On the front of a loader's welded steel beam, a guide rail and a gear rack must run parallel over the whole length. Design the piece between them that gives both their line. It sits on a steel pad 2,980 mm long and 60 mm high. Measured from the pad's lower edge, the rail's upper side lies at 25 mm and the rack's underside at 41 mm. The rail keeps its full width only up to 5 mm from its seat. The guide blocks that run on it reach 12 mm past its upper side, with their undersides 4.6 mm above the seat. The seats beside the piece are ground after welding, which takes 0.5 mm off the pad there. The pinion presses the rack down with up to 620 N. The yearly need is 150.

Two parallel edges 16 mm apart do the whole job, so the piece is a plain strip, 2,980 mm long. Laser-cut S235 of 3 mm welds to the pad. After the seats are ground it stands 3.5 mm above them, which keeps it on the rail's full-width foot, below 5 mm, and 1.1 mm clear of the guide blocks that pass over it.

A cut edge isn't straight enough after welding. The blank is therefore 0.5 mm wider on each side, and both edges are ground in the same clamping as the seats, so rail and rack take their line from one set-up.

Fillet welds along the edges would lie where the grinding wheel and the rail must go. Instead, twenty 8 mm holes at 155 mm pitch take plug welds, which are dressed flush. They have little to carry, because the rack's 620 N passes straight across the strip into the rail.

CAD program (CadQuery, mm):

```python
"""Datum strip.

x runs along the beam, y points up and z away from the pad. The origin is the middle of the strip's back,
33 mm above the pad's lower edge. X_RAIL_Z and X_PITCH_Z are heights above the floor; the pad's lower edge is at 2266.
"""

import cadquery as cq

BEAM_L = 3000
DATUM_T, PLUG_WELD_D, PLUG_WELDS = 3, 8, (20, 155)  # the lower rail is pressed up against the datum strip, and the racks lie on it
BEAM_END_T = 10
TUBE_L = BEAM_L - 2 * BEAM_END_T
RAIL_W = 20
X_RAIL_Z = (2281, 2395)
RACK_PITCH_H = 22
X_PITCH_Z = 2329
DATUM_Z = (X_RAIL_Z[0] + RAIL_W / 2, X_PITCH_Z - RACK_PITCH_H)
DATUM_W = DATUM_Z[1] - DATUM_Z[0]


def make_datum_strip(stock=0):
    count, pitch = PLUG_WELDS
    return (
        cq.Workplane("XY")
        .box(TUBE_L, DATUM_W + 2 * stock, DATUM_T, centered=(True, True, False))
        .faces(">Z")
        .workplane(origin=(0, 0, DATUM_T))
        .rarray(pitch, 1, count, 1)
        .hole(PLUG_WELD_D)
    )


result = make_datum_strip()
```
